A carbon propeller on a spraying drone is held down on its hub by four M3 screws, and this part lies between the screw heads and the propeller. The propeller's centre is 30 mm across and 8 mm thick, with the screws on a 10 mm radius about the axis, 90° apart; a 10 mm pilot from the hub ends 2 mm below its top face, and the threads in the hub are 7 mm deep. It spins at up to 5,250 rpm in rain and spray, with 52 N of lift pulling the propeller up against it, and six craft positions at 200 craft make 1,200 a year.

The lift pushes the propeller up against this part, so it has to pass 52 / 4 = 13 N to each screw and spread the heads' clamping force over the carbon.

A plain disc does that. I rout it from 2 mm phenolic laminate, which does not corrode against carbon in the wet. It is 28 mm across, 1 mm inside the propeller's edge all round, and leaves 2.3 mm outside the 3.4 mm screw holes.

The pilot stops below the propeller's face, so the disc needs no centre hole. Four equal holes on one circle keep it balanced at speed. With 2 mm of disc and 8 mm of propeller, a 16 mm screw has 6 mm left for the hub's 7 mm thread.

The model, in CadQuery:

```python
"""Propeller cap."""

import cadquery as cq

CLEAR = {3: 3.4, 4: 4.5, 5: 5.3}
SHEET = 2
PROP_SCREW_R = 10
PROP_CAP_D = 28

result = (
    cq.Workplane("XY")
    .circle(PROP_CAP_D / 2)
    .polarArray(PROP_SCREW_R, 0, 360, 4)
    .circle(CLEAR[3] / 2)
    .extrude(SHEET)
)
```
